Design the turning roof that keeps slurry and rinse water off a shaft seal. It sits on a vertical spindle at up to 240 rpm, in silica slurry of pH 10, at 15 to 30 °C.

Heights are measured down from the spindle's top seat, on which a flat disc is bolted that covers everything here. The spindle has a step 56 in diameter and 4 long, ending on a shoulder. The standing seal carrier has a neck of 96 outside, whose top is 5.5 down and holds the seal. Round the neck lies a clamp ring whose top is 9 down. Its six screw heads, 7.6 across, stand on a 112 circle and reach up to 6.8 down. The slinger must clear all of these and come off from above when the seal is changed. We build 120 a year.

Acetal copolymer stands the slurry (the homopolymer is good only to about pH 9), turns cleanly and can be pressed on to the spindle without marking its step. At 120 a year I turn it rather than pay for a mould.

The bore is 55.92 on a 56 step. The 0.08 of interference stretches the hub by 0.14%, about 4 MPa, so it grips and can still be pulled off. The top ends 0.2 below the bolted disc, so the part cannot climb off its step.

The roof falls outward from 3.8 thick at the hub to 2 at the edge, so liquid runs away from the shaft. At 103 diameter a lip 2.5 wide hangs 3.5 below the roof. It reaches 2 below the top of the neck with 1 mm of radial gap, so spray would have to turn upward to reach the seal. The lip stays 1.5 above the clamp ring and 0.7 inside the screw heads.

CAD program (FreeCAD, mm):

```python
"""Slinger. Heights run upward; the spindle's top seat is at z = 246."""

import FreeCAD as App
import Part
from FreeCAD import Vector

DISC_LOW = 246
SLINGER_D, SLINGER_SEAT_D, SLINGER_LOW, SLINGER_LIP = 103, 56, 242, (2.5, 3.5)


def section(*points):
    """Half section of a round piece: (radius, height)."""
    corners = [Vector(r, 0, z) for r, z in points]
    return Part.Face(Part.makePolygon(corners + corners[:1]))


bore, r, top, (lip, drop) = SLINGER_SEAT_D / 2 - 0.04, SLINGER_D / 2, DISC_LOW - 0.2, SLINGER_LIP
half = section((bore + 0.5, SLINGER_LOW), (r - lip, SLINGER_LOW), (r - lip, SLINGER_LOW - drop), (r, SLINGER_LOW - drop), (r, SLINGER_LOW + 2),
               (bore + 4, top), (bore, top), (bore, SLINGER_LOW + 0.5))
slinger = half.revolve(Vector(0, 0, 0), Vector(0, 0, 1), 360)

result = slinger
Part.show(result)
```
